Each of a small drone's four motors stands in an upright tube and must be kept from climbing out. Design what holds it; 800,000 a year.

Datum: the top face of the motor's can, on its axis. The can is 7 mm across, with a bush 2.2 mm across and 0.6 mm high on top. The propeller's hub turns 1.8 mm above the datum.

The tube is 10 mm outside and its rim is 4.2 mm below the datum. Three lugs at 60, 180 and 300 degrees reach out to 11.1 mm diameter. They are 2.6 mm wide, with flat undersides 5.5 mm down and sloped tops. Spokes leave the tube at 0, 120 and 240 degrees, between 4.2 and 6.2 mm down; they are 1.5, 1.5 and 3.8 mm wide. Two of the four tubes are mirror images of this.

Owners pull propellers off upward by hand, with perhaps 30 N, and the motor passes this pull on to this part. It is fitted from above by hand.

The lugs offer three flat undersides, so the cap carries three stirrups that spring over them. PP suits the snap, and one injection moulding does it all.

The top is 1.3 mm thick and rests on the can, 0.5 mm clear of the hub. Its 2.3 mm hole centres on the bush. The skirt reaches 6.9 mm down. Each stirrup's bar is 1.15 mm high, lies 0.25 mm below its lug and hooks under it by 0.4 mm.

At 30 N each bar takes 10 N over a 3.1 mm span. With its ends built in, 10 x 3.1 / 8 = 3.9 N mm on a section about 1.15 mm square gives some 15 MPa, about half of PP's yield.

The same pull sets the top's thickness. Beside the 5 mm gap each leg hangs on a neck of the top only 0.55 mm wide. The leg's 5 N act about 0.6 mm further out, which puts 3 N mm on this neck. A top 0.8 mm thick would see some 50 MPa there, over one and a half times PP's yield. At 1.3 mm it sees about 19 MPa, under two thirds of yield.

Gaps of 3.4, 3.4 and 5 mm clear the spokes. On the mirrored tubes the same cap must be turned by a third, so that its 5 mm gap meets the wide spoke.

The windows over the bars run out through the top, and the inside is a 3 degree cone. The mould's blades close on this cone, so no side core is needed.

The part in FreeCAD (millimetres):

```python
"""Motor cap. Three stirrups hook under the tube's lugs. Drawn with the underside of its top at z = 0."""

import math
import FreeCAD as App
import Part
from FreeCAD import Vector

DRAFT = 1.0
SHUT_OFF = 3  # lean of the inside cone, where the mould's halves shut on each other
SPOKE_ANGLES = (0, 120, 240)  # from straight outboard; the last is the wide one
TUBE_D = 10
LUG_W = 2.6
LUG_Z = 18.7
MOTOR_L = 16
MOTOR_Z = 8.2
BUSH_D = 2.2
CAP_Z = MOTOR_Z + MOTOR_L
CAP_PLAY, CAP_BAR_H, CAP_BAR_R = 0.25, 1.15, TUBE_D / 2 + 0.15  # under the lugs
CAP_LOW_Z = LUG_Z - CAP_PLAY - CAP_BAR_H - CAP_Z
CAP_TOP_R, CAP_WALL, CAP_LEG_T, CAP_GAPS = 4.5, 1.3, 1.15, (3.4, 3.4, 5)  # the gaps clear the spokes; the necks beside them need the thick top
SHUT_SLOPE = math.tan(math.radians(SHUT_OFF))


def rib(x0, x1, y0, y1, root_z, tip_z, draft=DRAFT):
    """A drafted rib or blade of steel, with these sizes at its tip."""
    grow = abs(tip_z - root_z) * math.tan(math.radians(draft))
    ends = []
    for g, z in ((grow, root_z), (0, tip_z)):
        points = [Vector(x0 - g, y0 - g, z), Vector(x1 + g, y0 - g, z), Vector(x1 + g, y1 + g, z), Vector(x0 - g, y1 + g, z)]
        ends.append(Part.makePolygon(points + points[:1]))
    return Part.makeLoft(ends, True, True)


def turned(shape, angle):
    """A copy of the shape, turned about the cap's axis."""
    return shape.rotated(Vector(0, 0, 0), Vector(0, 0, 1), angle)


def revolved(profile):
    """The solid that a profile of (radius, z) points sweeps about the cap's axis."""
    points = [Vector(r, 0, z) for r, z in profile]
    face = Part.Face(Part.makePolygon(points + points[:1]))
    return face.revolve(Vector(0, 0, 0), Vector(0, 0, 1), 360)


def cap_room():
    """The room in a motor cap: a cone that clears the tube, with a flared mouth."""
    top_r, flare_z = CAP_BAR_R + (CAP_LOW_Z + CAP_BAR_H) * SHUT_SLOPE, CAP_LOW_Z + 0.4
    return revolved([(0, 0), (0, CAP_LOW_Z), (CAP_BAR_R + 0.3, CAP_LOW_Z), (top_r - flare_z * SHUT_SLOPE, flare_z), (top_r, 0)])


def cap_openings():
    """A window for each lug, and a gap for each spoke."""
    window = rib(CAP_TOP_R, TUBE_D, -LUG_W / 2 - 0.25, LUG_W / 2 + 0.25, 2, CAP_LOW_Z + CAP_BAR_H)
    gaps = [turned(rib(CAP_TOP_R - 0.3, TUBE_D, -gap / 2, gap / 2, 2, CAP_LOW_Z), angle) for angle, gap in zip(SPOKE_ANGLES, CAP_GAPS)]
    return gaps + [turned(window, angle + 60) for angle in SPOKE_ANGLES]


outer, bore = CAP_BAR_R + CAP_LEG_T, BUSH_D / 2 + 0.05
cap = revolved([(bore, CAP_LOW_Z), (outer + 0.05, CAP_LOW_Z), (outer - 0.08, CAP_WALL), (bore, CAP_WALL)])
top_rim = [e for e in cap.Edges if isinstance(e.Curve, Part.Circle) and abs(e.Curve.Center.z - CAP_WALL) < 0.01 and e.Curve.Radius > CAP_BAR_R]
cap = cap.makeFillet(CAP_WALL, top_rim)
for tool in [cap_room()] + cap_openings():
    cap = cap.cut(tool)

result = cap.removeSplitter()
Part.show(result)
```
